- Holds the inner end of a hairspring on the pointer shaft of a pressure gauge.
- Shaft: 3.00 mm across. The collet seats on the pinion's end face, taken as height 0. The shaft's shoulder is at 1.6 mm and the movement plate at 1.8 mm, and the shaft can rise 0.2 mm.
- Spring: bronze ribbon 0.1 mm thick and 0.5 mm high, centred at height 0.75 mm. Its end is a straight radial hook lying from 1.7 to 3.0 mm off the axis, and it is soldered.
- The first coil's inside is 3.15 mm from the axis at its nearest and must stay free.
- Torque: about 0.2 N·mm. The collet must not slip, yet an assembler must be able to turn it on the shaft to set the spring.
- Dry or glycerine-filled case; 60,000 needed each year.

The grip must hold a light torque and still allow turning by hand. A bore of 2.98 mm on the 3.00 mm shaft does this, because a 0.8 mm slit lets the ring open. A 0.15 mm chamfer at the lower end of the bore starts it on the shaft.

The outside is 5 mm, which leaves 0.65 mm to the first coil. At 1.5 mm long, the collet stays below the shaft's shoulder, so the shoulder meets the plate first.

A 0.6 mm cross hole at mid-height takes the hook, whose diagonal is 0.51 mm. It sits a quarter turn from the slit, so solder does not bridge the gap.

Free-cutting brass C360 is turned and reamed, then cross drilled and slit; it also takes solder readily.

The model, in build123d:

```python
"""Collet. Slit, so that it springs onto the shaft down to the pinion and can be turned to set the hairspring.

The origin is on the axis at mid-height, 0.75 mm above the pinion's end face.
"""

from build123d import *

SHAFT_D = 3
COLLET_D, COLLET_L, COLLET_BORE, COLLET_LEAD, SLIT_W, ANCHOR_D = 5, 1.5, SHAFT_D - 0.02, 0.15, 0.8, 0.6
UP = (Align.CENTER, Align.CENTER, Align.MIN)

with BuildPart() as collet:
    Cylinder(COLLET_D / 2, COLLET_L)
    Hole(COLLET_BORE / 2)
    chamfer(collet.edges().group_by(Axis.Z)[0].sort_by(SortBy.RADIUS)[0], COLLET_LEAD)
    Box(SLIT_W, COLLET_D, COLLET_L, align=(Align.CENTER, Align.MAX, Align.CENTER), mode=Mode.SUBTRACT)
    Cylinder(ANCHOR_D / 2, COLLET_D, rotation=(0, -90, 0), align=UP, mode=Mode.SUBTRACT)

result = collet.part
```
